A small air cylinder raises and lowers a welding torch. Design the piece that hangs it on an upright aluminium plate, 12.7 mm thick, which may be drilled or tapped.

The cylinder stands upright with its axis 43.5 mm in front of the plate. Its body is 30 mm across and sits above its shoulder. Below the shoulder is an M22 × 1.5 nose, 22 mm long, with an 8 mm nut. Above shoulder level the plate is free for 100 mm. The cylinder pushes or pulls with up to 295 N.

The whole group rides on hand-set slides, so every gram counts a little. Two per machine, 40 a year.

Stock equal angle already has the two faces at right angles, so it only needs sawing and three holes. Aluminium 6061-T6 keeps the load on the hand slides low. I use 63.5 × 63.5 × 6.35 mm, cut 40 mm long.

One leg reaches out under the cylinder's shoulder. Its 22.5 mm hole is 43.5 mm from the plate, and the 6.35 mm thickness leaves enough nose for the nut. The other leg stands up the plate behind the cylinder, with two 6.6 mm holes at 28 and 50 mm. There the screw heads clear the body.

The upright leg bends most, at its lower screw hole: 295 N × 40 mm = 12 N m on 33.4 × 6.35² / 6 = 224 mm³, or 53 MPa. That is low for this alloy, also for many thousand strokes.

The part in build123d (millimetres):

```python
"""Cylinder angle. x runs out from the plate, and y up from the underside of the leg that reaches out, 6.35 below the cylinder's shoulder."""

from build123d import *

T6 = 6.35
CLEAR = {3: 3.4, 4: 4.5, 5: 5.5, 6: 6.6, 8: 9, 10: 11, 12: 13.5}  # ISO 273 medium
SEAM_Y = 66
TABLE_TOP = 52
LIFT_Y = SEAM_Y + 2 * TABLE_TOP
ANGLE_LEG, ANGLE_L, ANGLE_SCREWS = 63.5, 40, (28, 50)
BLOCK_T = 31
LIFT_BE = 22  # nose thread
RAIL_H = 28  # from the plate to the top of the carriage that guides the torch
UP = (0, 0, 1)
PX = (1, 0, 0)
PY = (0, 1, 0)
CUT = Mode.SUBTRACT


def at(x=0, y=0, z=0, axis=UP, along=None):
    """A place whose z points along the axis."""
    return Location(Plane((x, y, z), along or (PY if abs(axis[0]) > 0.9 else PX), axis))


def panel(x0, x1, y0, y1, radius=0, mode=Mode.ADD):
    """A rectangle in the open sketch."""
    with Locations(((x0 + x1) / 2, (y0 + y1) / 2)):
        RectangleRounded(x1 - x0, y1 - y0, radius, mode=mode) if radius else Rectangle(x1 - x0, y1 - y0, mode=mode)


def peg(diameter, length, *places, mode=Mode.ADD):
    """A cylinder that stands on each place."""
    with Locations(*places):
        Cylinder(diameter / 2, length, align=(Align.CENTER, Align.CENTER, Align.MIN), mode=mode)


def bore(diameter, depth, *places):
    """A flat-bottomed or through hole from each place, along its axis."""
    peg(diameter, depth, *places, mode=CUT)


BLOCK_Y = LIFT_Y - RAIL_H - BLOCK_T
CYLINDER_Y = BLOCK_Y + BLOCK_T / 2

with BuildPart() as angle:
    with BuildSketch():
        panel(0, ANGLE_LEG, 0, T6)
        panel(0, T6, 0, ANGLE_LEG)
    extrude(amount=ANGLE_L / 2, both=True)
    bore(LIFT_BE + 0.5, T6, at(LIFT_Y - CYLINDER_Y, 0, 0, PY))
    bore(CLEAR[6], T6, *[at(0, y, 0, PX) for y in ANGLE_SCREWS])

result = angle.part
```
